This piece joins the left hip drive of a walking exoskeleton to its hip arm. Datum: hip axis; x back, y up, z outward; angles from x towards y.

The arm's flat lies on z 0, x 36 to 76.5, y 45.7 to 76.3. Its M6 screws, at x 44 and 68, y 53.5 and 68.5, reach z −8.7. Two 5 mm dowels at x 56, same heights, stand 10 proud.

The drive brings a 58 × 4 seal from z −12, a 65 × 10 bearing from z −7, a 65 × 1.5 O-ring above it, and a housing of 85 diameter from z 5.15, whose 64.8 mm spigot clamps the bearing's outer ring at z 3. Twelve M4 bolts on a 75 circle, one at 2°, have their heads at z −7. Two 8 mm stop pillars reach up to z −7 at radius 40, −43° and 137°, each with an M4 screw through it. A cable plug needs 10.5 mm at 47°, beyond radius 47.5. A disc turns below z −13.

Peak torque 120 N m, which the thigh cuff takes as 465 N along x at z −139; 50 a year.

Bearing, seal and housing must share one axis, and the arm sits beside them, so I mill everything from one block of 7075 in two set-ups and anodise it. The body is a 95 mm disc from z −12 to 8, which leaves 1 mm to the turning disc. Its last 3 mm are a rim bored to 85 that centres the housing. The O-ring gets a corner groove, 68.7 across and 1.05 high.

A 12 mm web runs from the disc to x 76 under the arm. Its middle lies 61 mm above the hip axis, so the cuff's 465 N adds 28 N m to the 120 there. Even if all 148 N m crossed one row of two 6 mm holes, the stress would be 148,000 × 15.3 / 20,100 = 113 MPa. The cuff's 465 N, 139 mm to the side, also bends the web flatwise: 64,600 / (18.6 × 12² / 6) = 145 MPa. Together that is 258 MPa, just over half of 7075's yield of about 500. The screws get 8.7 mm of thread directly in the web. One dowel has a round hole; the other has a slot 5 × 6 that points at the first, so an error in their spacing cannot bind. Fillets of 9 mm join web and disc.

The model, in OpenSCAD:

```openscad
// Left hip mount.

$fn = 180;
eps = 0.01;

HIP_RANGE = [-17, 103];
M4_CLEAR = 4.5;
M4_HEAD = 7;
LEAD_IN = 0.4;
DISC_R = 47.5;  // mount ring and output disc
MOUNT_Z = [-12, 5];
MOUNT_RIM = 3;  // the gear housing centres in the rim
ROLLER_OD = 65;
ROLLER_Z = [-7, 3];
SEAL_OD = 58;
ORING_GROOVE_D = 68.7;
ORING_GROOVE_H = 1.05;
SPLINE_D = 85;
SPLINE_PCD = 75;
STOP_R = 40;
STOP_D = 8;
HIP_CLOCK = -(HIP_RANGE[0] + HIP_RANGE[1]) / 2;
HIP_TURN = HIP_CLOCK + 60;
LEAD_HOLE = 10.5;
ARM_H = 30.6;
ARM_RISE = 61;
LAP_END = 76;
LAP_SCREWS = [for (x = [44, 68], y = [-7.5, 7.5]) [x, ARM_RISE + y]];
LAP_DOWELS = [for (y = [-7.5, 7.5]) [56, ARM_RISE + y]];
// of two dowels, one goes into a reamed hole and the other into a slot that points at it
// both are pressed into the arm, and the mount goes on them
SLOT_WIDE = 5;
SLOT_LONG = 6;
SLOT_DEEP = 10.8;
WEB_FILLET = 9;

low = ARM_RISE - ARM_H / 2;
high = ARM_RISE + ARM_H / 2;
rim = MOUNT_Z[1] + MOUNT_RIM;

function polar(radius, angle) = radius * [cos(angle), sin(angle)];
function circle_of(radius, count, start = 0) =
    [for (k = [0 : count - 1]) polar(radius, start + 360 * k / count)];
function unit(v) = v / norm(v);
function xy(p) = [p[0], p[1]];

// The points of a corner at p, rounded with radius r.
function corner(before, p, after, r, steps = 32) =
    r == 0 ? [p] :
    let (
        u = unit(before - p),
        v = unit(after - p),
        half = acos(u * v) / 2,
        inward = unit(u + v),
        centre = p + inward * r / sin(half),
        middle = atan2(-inward[1], -inward[0]),
        turn = sign(cross(-u, v)) * (180 - 2 * half)
    )
    [for (k = [0 : steps]) centre + polar(r, middle + turn * (k / steps - 0.5))];

// A polygon through (x, y, corner radius).
module outline(points) {
    n = len(points);
    polygon([for (k = [0 : n - 1])
        each corner(xy(points[(k + n - 1) % n]), xy(points[k]), xy(points[(k + 1) % n]), points[k][2])]);
}

// The fillet between the disc and an edge that leaves it from a to b; side is 1 on the left of the edge, -1 on the right.
module disc_fillet(a, b, side, r) {
    along = unit(b - a);
    out = side * [-along[1], along[0]];
    d = out * a;
    t = sqrt(pow(DISC_R + r, 2) - pow(d + r, 2));
    centre = (d + r) * out + t * along;
    difference() {
        polygon([[0, 0], centre, d * out + t * along]);
        translate(centre) circle(r);
    }
}

module rod(d, z, places = [[0, 0]]) {
    for (p = places)
        translate([p[0], p[1], z[0]]) cylinder(d = d, h = z[1] - z[0]);
}

module web() {
    right = polar(DISC_R - 0.5, 30);
    left = polar(DISC_R - 0.5, 120);
    translate([0, 0, MOUNT_Z[0]]) linear_extrude(-MOUNT_Z[0]) {
        outline([
            [right[0], right[1], 0],
            [49, low, 7],
            [LAP_END, low, 2],
            [LAP_END, high, 2],
            [26, high, 20],
            [left[0], left[1], 0],
            [0, 0, 0]
        ]);
        disc_fillet(right, [49, low], -1, WEB_FILLET);
        disc_fillet(left, [26, high], 1, WEB_FILLET);
    }
}

// Seal and bearing seats, and the rim for the gear housing.
module bore() {
    rotate_extrude() polygon([
        [0, MOUNT_Z[0] - eps],
        [SEAL_OD / 2 + LEAD_IN, MOUNT_Z[0] - eps],
        [SEAL_OD / 2 + LEAD_IN, MOUNT_Z[0]],
        [SEAL_OD / 2, MOUNT_Z[0] + LEAD_IN],
        [SEAL_OD / 2, ROLLER_Z[0]],
        [ROLLER_OD / 2, ROLLER_Z[0]],
        [ROLLER_OD / 2, MOUNT_Z[1] - ORING_GROOVE_H - LEAD_IN],
        [ROLLER_OD / 2 + LEAD_IN, MOUNT_Z[1] - ORING_GROOVE_H],
        [ORING_GROOVE_D / 2, MOUNT_Z[1] - ORING_GROOVE_H],
        [ORING_GROOVE_D / 2, MOUNT_Z[1]],
        [SPLINE_D / 2, MOUNT_Z[1]],
        [SPLINE_D / 2, rim - LEAD_IN],
        [SPLINE_D / 2 + LEAD_IN, rim],
        [SPLINE_D / 2 + LEAD_IN, rim + eps],
        [0, rim + eps]
    ]);
}

// A clearance hole, and room for the cap head below the face that it bears on.
module drive_bolts() {
    places = circle_of(SPLINE_PCD / 2, 12, 15 + HIP_TURN);
    rod(M4_CLEAR, [MOUNT_Z[0] - 1, rim + 1], places);
    rod(M4_HEAD + 0.5, [MOUNT_Z[0] - 1, ROLLER_Z[0]], places);
}

// The seats of the stop pillars.
module stop_seats() {
    seats = circle_of(STOP_R, 2, HIP_CLOCK);
    rod(4, [MOUNT_Z[0] - 1, rim + 1], seats);
    rod(STOP_D, [MOUNT_Z[0] - 1, ROLLER_Z[0]], seats);
    for (p = seats)
        translate([p[0], p[1], MOUNT_Z[0] - eps])
            cylinder(r1 = STOP_D / 2 + LEAD_IN + eps, r2 = STOP_D / 2, h = LEAD_IN + eps);
}

// A slot along y, open at z = 0.
module dowel_slot(place, wide, long, deep) {
    translate([place[0], place[1], -deep]) linear_extrude(deep + eps) hull()
        for (y = [-1, 1] * (long - wide) / 2)
            translate([0, y]) circle(d = wide);
}

module left_hip_mount() {
    through = [MOUNT_Z[0] - 1, 1];
    difference() {
        union() {
            web();
            rod(2 * DISC_R, [MOUNT_Z[0], rim]);
        }
        bore();
        drive_bolts();
        stop_seats();
        rod(6, through, LAP_SCREWS);
        rod(SLOT_WIDE, through, [LAP_DOWELS[0]]);
        dowel_slot(LAP_DOWELS[1], SLOT_WIDE, SLOT_LONG, SLOT_DEEP);
        rod(LEAD_HOLE, through, [polar(DISC_R + LEAD_HOLE / 2 + 0.5, HIP_CLOCK + 90)]);
    }
}

left_hip_mount();
```
